In a double check valve, two spring-closed poppets face each other across one bore. Pressure at one inlet must push this loose piece across to open the far poppet.

In mm from the bore's middle, alike on both sides:
- Bore: 12 diameter.
- A cartridge's nose face at 21, with a 7 hole; the shut poppet's tip is level with that face.
- Inlet holes of 5 diameter at 17. The sealing part must never cover them.
- The poppet should lift by about 2.4, and must be free to shut fully when the piece is central.
- At the end of its travel the piece rests on the nose, and oil must still flow out of the 7 hole past it.
- Hydraulic oil at 160 bar; 200 a year.

One symmetrical piece does it: a sealing land in the middle, then at each end a stop and a thin push pin.

The land is 11.97 mm in diameter and 20 long. After 3 mm of travel its edge is at 13, which is 1.5 short of the inlet. It has 2.9 times the area of the 7 mm seat, so it opens a poppet against higher trapped pressure.

The pins are 4 mm thick and leave a ring for oil in the 7 mm hole. They end at 20.4, so each poppet has 0.6 mm to shut and is lifted by 2.4.

The stops end at 18 and set the travel. They are 10 mm across, to bridge the hole, and flatted to 5.5 mm so that oil gets by. At 160 bar they land with 1.8 kN.

Because of that hammering I use 42CrMo4, turned, hardened to 50 HRC, and ground on the land. A 0.5 mm fillet relieves each pin's root.

The model, in CadQuery:

```python
"""Pilot piston. At each end a push pin for the poppet, and behind it a flattened stop."""

import cadquery as cq

VALVE_L = 100
CARTRIDGE_L = 29
PILOT_D = 12
PILOT_FIT, PILOT_L, PILOT_PIN_D, PILOT_GAP, PILOT_TRAVEL = 0.03, 20, 4, 0.6, 3  # the land stays 1.5 short of the inlet
PILOT_STOP_D, PILOT_STOP_FLATS, PILOT_FILLET = 10, 5.5, 0.5  # lands on the cartridge's nose; the oil passes its flats
CARTRIDGE_X = VALVE_L / 2 - CARTRIDGE_L  # of the nose
PILOT_STOP, PILOT_END = CARTRIDGE_X - PILOT_TRAVEL, CARTRIDGE_X - PILOT_GAP


stop = (
    cq.Workplane("XY")
    .circle(PILOT_STOP_D / 2)
    .extrude(PILOT_STOP, both=True)
    .intersect(cq.Workplane("XY").box(PILOT_D, PILOT_STOP_FLATS, 2 * PILOT_STOP))
)
land = (
    cq.Workplane("XY")
    .circle((PILOT_D - PILOT_FIT) / 2)
    .extrude(PILOT_L / 2, both=True)
    .faces("<Z or >Z")
    .edges()
    .chamfer(0.5)
)
pin = cq.Workplane("XY").circle(PILOT_PIN_D / 2).extrude(PILOT_END, both=True)

piston = stop.union(land).union(pin)
piston = (
    piston.edges("%CIRCLE")
    .filter(lambda e: abs(e.radius() - PILOT_PIN_D / 2) < 0.001 and abs(abs(e.Center().z) - PILOT_STOP) < 0.001)
    .fillet(PILOT_FILLET)
)

result = piston
```
